A robot tool changer has an electrical contact housing under each of its two discs, and this part hangs one housing from one disc. Datum: the housing's back face z = 0, away from the housing positive; disc axis y = 0, up positive; x = 0 in the middle.

- Disc: a flat at y -73.5, with M3 threads at x ±7, z -4.05 and reamed 2.5 mm dowel holes at x ±7, z 2.55, 3.5 mm deep.
- Housing: top at y -80, below the part, 30 mm wide there. M2.5 threads in its back at x ±6.5, y -85.2, and a slot for a 2.5 mm dowel at x 0, y -82.2. It slides up into place after this part is fixed.
- The disc's outer face lies at z 5.95; nothing may pass it.
- Sixteen spring contacts push with 10 N in all. They must meet their targets without adjustment.
- 800 a year.

The housing hangs below one face and behind another, so the natural shape is an angle. I mill it from 6061 bar, 22 mm wide, and anodise it.

The foot fills the 6.5 mm between the disc's flat and the housing's top. Its M3 heads sink 3.4 mm into the underside, out of the housing's way. The leg goes down behind the housing to y -89.3. It is 5.2 mm thick at the top, which stays inside the disc's outer face, and thins to 2.8 at the toe, as 10 N asks for little. The M2.5 heads sit on 1.6 mm of metal.

Dowels replace adjustment: two point up into the disc and one forward into the housing's slot. Their holes are reamed 0.02 mm under size in a jig, so that they grip. Two round holes against two round holes is a strict fit, and some tabs will need easing.

The model, in CadQuery:

```python
"""Module tab. An angle between the disc's flat and the housing, whose back lies on z = 0."""

import math
import cadquery as cq

CLEAR = {2.5: 2.8, 3: 3.4}
SINK = {2.5: 5, 3: 6}
POINT = math.tan(math.radians(31))  # rise of a 118 degree drill point
FOOT_R = 73.5
FOOT_M = 3
FOOT_X = 7
FOOT_Z = 10
PEG_D = 2.5
PEG_HOLE = 3.5
PEG_Z = 3.4
DOWEL_GRIP = 0.02  # the holes that hold a dowel are reamed under size
BRACKET_T = 12
BOX_T = 17.8
BOX_TOP = -80
BOX_GAP = 0.5
BOX_EDGE = 0.8
TAB_W, TAB_LEG_T, TAB_TOE_T, TAB_FOOT_L, TAB_KNEE, TAB_TOE = 22, 5.2, 2.8, 8.6, -81, -89.3
TAB_M = 2.5
TAB_SCREW_X = 6.5
TAB_SCREW_Y = -85.2
TAB_SEAT = 1.6
FOOT_SINK_DEPTH = 3.4
PEG_Y = -82.2
TAB_SCREWS = [(s * TAB_SCREW_X, TAB_SCREW_Y) for s in (-1, 1)]
STACK = 60
MIDDLE = (BRACKET_T + STACK) / 2
TAB_SCREW_Z, TAB_PEG_Z = (STACK - z - (MIDDLE + BOX_GAP / 2 + BOX_T) for z in (FOOT_Z, PEG_Z))


def hole(d, depth):
    """A blind hole down from z = 0; it ends in the drill's point."""
    return (
        cq.Workplane("XZ")
        .polyline([(0, 0), (d / 2, 0), (d / 2, -depth), (0, -depth - POINT * d / 2)])
        .close()
        .revolve(360, (0, 0, 0), (0, 1, 0))
        .val()
    )


tab = (
    cq.Workplane("ZY")
    .polyline([
        (-TAB_FOOT_L, -FOOT_R),
        (-TAB_FOOT_L, BOX_TOP),
        (0, BOX_TOP),
        (0, TAB_TOE),
        (TAB_TOE_T, TAB_TOE),
        (TAB_LEG_T, TAB_KNEE),
        (TAB_LEG_T, -FOOT_R),
    ])
    .close()
    .extrude(TAB_W / 2, both=True)
    .faces("<Y")
    .edges(">Z")
    .fillet(BOX_EDGE)
)

# Screws to the housing, then screws to the disc
tab = (
    tab.copyWorkplane(cq.Workplane("XY", origin=(0, 0, TAB_LEG_T)))
    .pushPoints(TAB_SCREWS)
    .cboreHole(CLEAR[TAB_M], SINK[TAB_M], TAB_LEG_T - TAB_SEAT)
    .copyWorkplane(cq.Workplane("XZ", origin=(0, BOX_TOP, TAB_SCREW_Z)))
    .pushPoints([(-FOOT_X, 0), (FOOT_X, 0)])
    .cboreHole(CLEAR[FOOT_M], SINK[FOOT_M], FOOT_SINK_DEPTH)
)

# Two dowels point to the disc, and one to the housing.
peg = hole(PEG_D - DOWEL_GRIP, PEG_HOLE)
underside = cq.Plane(origin=(0, PEG_Y, 0), xDir=(1, 0, 0), normal=(0, 0, -1))
tab = (
    tab.copyWorkplane(cq.Workplane("ZX", origin=(0, -FOOT_R, TAB_PEG_Z)))
    .pushPoints([(0, -FOOT_X), (0, FOOT_X)])
    .cutEach(lambda loc: peg.moved(loc), True)
    .copyWorkplane(cq.Workplane(underside))
    .pushPoints([(0, 0)])
    .cutEach(lambda loc: peg.moved(loc), True)
)

result = tab
```
